- Job: catch a plate carriage that overruns on a straight track. There is one stop at each end.
- Datum: the track's middle, and the top of its deck, a 10 mm aluminium plate that ends 274.5 mm out.
- The carriage carries an acetal nest 156 mm long and 94 mm wide, whose underside runs 1 mm above the deck. The lowest 3 mm of its end face has a slot 6.1 mm wide in the middle.
- The nest must be stopped with its centre 178 mm out, so its end face is at 256 mm. Only 2.1 mm further on, the carriage's belt clamp would strike a belt pulley, and at 3 mm the carriage would strike its rod supports.
- The belt can push with 80 N.
- Spilled liquid and 70% ethanol reach it.
- 160 a year.

The stop needs a face at 256 mm, low enough to stay out of the way and high enough to catch the nest. A piece of 12 x 4 mm flat bar does that, sawn to 56 mm. It is 6061 aluminium, tumbled and left bare, as 70% ethanol does not attack it.

It lies from 256 to 268 mm, 6.5 mm inside the deck's end. Being 4 mm high, it meets the nest's lowest 3 mm. Less the slot, the contact is 50 x 3 = 150 mm², so 80 N presses the acetal with about 0.5 MPa.

Two 3.4 mm holes, 38 mm apart, take M3 cap screws into the deck. Their play can shift the face 0.2 mm, far less than the 2.1 mm in hand. The heads stand above the bar, but 3.2 mm behind its face, so the nest does not reach them.

The part in OpenSCAD (millimetres):

```openscad
// End stop. The origin is the middle of its underside, which lies on the deck
// 262 mm from the track's middle; x runs along the track.

$fn = 96;
eps = 0.01;

CLEAR = 3.4;  // M3
STOP = [12, 56, 4];
STOP_HOLES = [-19, 19];

difference() {
    translate([-STOP[0] / 2, -STOP[1] / 2, 0])
        cube(STOP);
    for (y = STOP_HOLES)
        translate([0, y, -eps])
            cylinder(d = CLEAR, h = STOP[2] + 2 * eps);
}
```
